Please design the side of a pallet truck's welded chassis, 600 a year. It closes the battery bay and ties the bulkhead to the rear wall.

Measure y from the truck's nose and z from the floor. The bulkhead meets its inner face at y 390 to 400, and the rear wall at y 718 to 730, up to z 912. The front skirt butts against its front edge at y 290, from z 30 to 290. Above that, a cheek laps 20 mm behind it, with its top at z 934.

A 250 kg battery rolls out sideways through the plate. It fills y 410 to 675 and z 197 to 787, between guides whose faces are at y 405 and 680. The bay floor's top is at z 177.

The mast pulls the top of the rear wall rearwards with 7.5 kN per side. Indoor use, with knocks from battery trolleys.

The battery needs a hole through most of this plate, so what remains is a frame, and the mast's pull tries to rack it.

I laser-cut it in one piece from 8 mm S355; a frame welded from strips would put seams in the corners that bend. The window runs from y 405 to 680, flush with the guides, and from z 177, level with the floor, to 835, which is 48 mm over the battery. Its corners have 8 mm radii.

The front post is 115 mm wide. If it took all the racking alone, held at both ends, it would see 7,500 x 658 / 2 = 2.5 kN m. Over 17,600 mm³ that is 140 MPa, well under the yield of 355.

The top edge falls from z 938 at the front, where it covers the cheek, to 912 at the rear wall. The lower edge is at z 30.

The model, in FreeCAD:

```python
"""Side plate, drawn flat: x here is the brief's y, y here is its z, and the thickness runs along z."""

import FreeCAD as App
import Part
from FreeCAD import Vector

CLEARANCE = 30
PANEL_Y = 290
WALL_Y = 730


def round_corner(shape, x, y, r):
    """Fillet the upright edge that stands at (x, y)."""
    middle = Vector(x, y, PLATE / 2)
    return shape.makeFillet(r, [e for e in shape.Edges if e.CenterOfMass.distanceToPoint(middle) < 1e-3])


PLATE = 8
SILL_Z = 177
WALL_TOP = 912
BATTERY_Y0 = 410
BATTERY_Y1 = 675
BATTERY_PLAY = 5

corners = [
    Vector(PANEL_Y, CLEARANCE, 0),
    Vector(WALL_Y, CLEARANCE, 0),
    Vector(WALL_Y, WALL_TOP, 0),
    Vector(PANEL_Y, 938, 0),
]
plate = Part.Face(Part.makePolygon(corners + corners[:1])).extrude(Vector(0, 0, PLATE))
plate = round_corner(plate, WALL_Y, WALL_TOP, 6)
plate = round_corner(plate, PANEL_Y, 938, 14)

window = Part.makeBox(
    BATTERY_Y1 - BATTERY_Y0 + 2 * BATTERY_PLAY,
    835 - SILL_Z,
    PLATE,
    Vector(BATTERY_Y0 - BATTERY_PLAY, SILL_Z, 0),
)
window = window.makeFillet(8, [e for e in window.Edges if abs(e.CenterOfMass.z - PLATE / 2) < 1e-3])

result = plate.cut(window)
Part.show(result)
```
